A 66 mm road wheel for a small indoor robot needs its hard centre. Datum is the wheel's middle plane, outward positive. A brass hexagon, 12 mm across flats and 7 mm long, ends at 0, and an M4 x 8 screw with an 8 mm washer enters its thread from outside; that thread is 5.2 mm deep. The rubber tyre is 27 mm wide; its beads, 50 mm inside when free, are 2.4 mm wide with their outer faces at ±12.1 mm, and its sidewalls end at 53.5 mm diameter. A foam ring 16 mm wide, 48 mm inside when free, lies from -6.9 to 9.1 mm under the tread. The wheel carries up to 26 N and 0.57 N m. Production is 6,000 a year.

Stall torque presses on six half faces of the hexagon: 570 / (6 x 19 x 2.3) = about 2 MPa, easy for glass-filled nylon. At 6,000 a year that can be moulded whole.

The socket is 12.2 mm across flats and 5.5 mm deep, under a 3 mm floor that takes washer and screw. The screw then enters the brass by 4.5 mm. Ten spokes, about 3.5 mm wide and 3.6 mm deep, dish outward from the hub to the outer edge.

Tyre seats of 50.8 mm stretch the beads by 1.6%, between flanges 1.4 mm thick and 53.5 mm across. The foam lies in a 49 mm well, and the barrel wall stays about 1.5 mm or more there.

Cavity and core part along the spokes' underside, and two slides form the tyre's bed. The feed enters through the hub, and drilling out the sprue makes the screw hole.

CAD program (build123d, mm):

```python
"""Rim."""

from math import radians, tan
from build123d import *

DRAFT = 1.5
LEAD_IN = 0.3
M4_CLEAR = 4.3
TYRE_W = 27
COUPLER_AF = 12
RIM_D, FLANGE_T, LIP_R = 53.5, 1.4, 23.7
SEAT_R = 25.4
WELL_R = 24.5
WELL_RAMP = 0.6
WELL_IN, WELL_OUT = -6.9, 9.1  # inboard the well ends short of the barrel's ledge, so that the wall runs through
BARREL_R, LEDGE_OUT, LEDGE_IN = 22.8, 10.9, -8.5
SPOKES, SPOKE_W, SPOKE_DEEP = 10, 3.3, 3.6
DISH = [(4.4, 3), (12, 9.8), (18.7, TYRE_W / 2)]  # the spokes' outer curve, radius and height
WINDOW_R = 6.5  # where the windows between the spokes begin
HUB_R, HEX_PLAY, HEX_DEEP = 8.5, 0.2, 5.5


def lean(height, angle=DRAFT):
    return height * tan(radians(angle))


def half_section(points):
    """A straight-sided section to revolve about z, as (radius, height)."""
    with BuildSketch(Plane.XZ) as section:
        with BuildLine():
            Polyline(*points, close=True)
        make_face()
    return section.sketch


def spoke_underside():
    """The mould parts along this line, from the hub to the barrel."""
    return [(r, z - SPOKE_DEEP) for r, z in DISH] + [(WELL_R, TYRE_W / 2 - SPOKE_DEEP)]


side, flange, under = TYRE_W / 2, RIM_D / 2, spoke_underside()
with BuildPart() as dish:
    with BuildSketch(Plane.XZ):
        with BuildLine():
            ThreePointArc(*DISH)
            Polyline(DISH[-1], (WELL_R, side), under[-1], under[-2])
            ThreePointArc(*under[:3])
            Line(under[0], DISH[0])
        make_face()
    revolve()
with BuildPart() as spokes:
    with BuildSketch(Plane.YZ) as blade:
        Polygon((SPOKE_W / 2, side), (-SPOKE_W / 2, side), (-SPOKE_W / 2 - lean(2 * side, 1), -side), (SPOKE_W / 2 + lean(2 * side, 1), -side), align=None)
    bar = extrude(blade.sketch.moved(Pos(WINDOW_R - 0.5, 0, 0)), flange, dir=(1, 0, 0), mode=Mode.PRIVATE)
    with PolarLocations(0, SPOKES):
        add(bar & dish.part)
with BuildPart() as hub:
    waist = Edge.make_three_point_arc(*under[:3]).intersect(Axis((HUB_R, 0, 0), (0, 1, 0)))[0].Y
    with BuildSketch(Plane.XZ):
        with BuildLine():
            ThreePointArc(*DISH)
            Polyline(DISH[-1], (DISH[-1][0], -HEX_DEEP), (M4_CLEAR / 2, -HEX_DEEP), (M4_CLEAR / 2, DISH[0][1]), DISH[0])
        make_face()
        Polygon((0, -side), (HUB_R - lean(side + waist), -side), (HUB_R, waist), (WINDOW_R, waist),
                (WINDOW_R - lean(side - waist), side), (0, side), align=None, mode=Mode.INTERSECT)
    revolve()
    with BuildSketch():  # socket for the 12 mm wheel hexagon
        RegularPolygon((COUPLER_AF + HEX_PLAY) / 2, 6, major_radius=False)
    extrude(amount=-HEX_DEEP, taper=-0.6, mode=Mode.SUBTRACT)
    chamfer(hub.faces().sort_by(Axis.Z)[0].inner_wires()[0].edges(), LEAD_IN)
with BuildPart() as rim:
    seat = [(flange, side), (flange, side - FLANGE_T + 0.1), (SEAT_R, side - FLANGE_T)]
    well = [(SEAT_R, WELL_OUT + WELL_RAMP), (WELL_R, WELL_OUT), (WELL_R, WELL_IN), (SEAT_R, WELL_IN - WELL_RAMP)]
    inner = BARREL_R + lean(under[-1][1] - LEDGE_IN, 0.7)
    revolve(half_section([(LIP_R, side), *seat, *well, *[(r, -z) for r, z in seat[::-1]], (LIP_R + 0.3, -side), (LIP_R + 0.1, LEDGE_IN - 1),
                          (inner, LEDGE_IN + 0.6), (BARREL_R, under[-1][1]), (BARREL_R + 0.1, LEDGE_OUT), (LIP_R - 0.1, LEDGE_OUT)]))
    add(hub.part)
    add(spokes.part)

result = rim.part
```
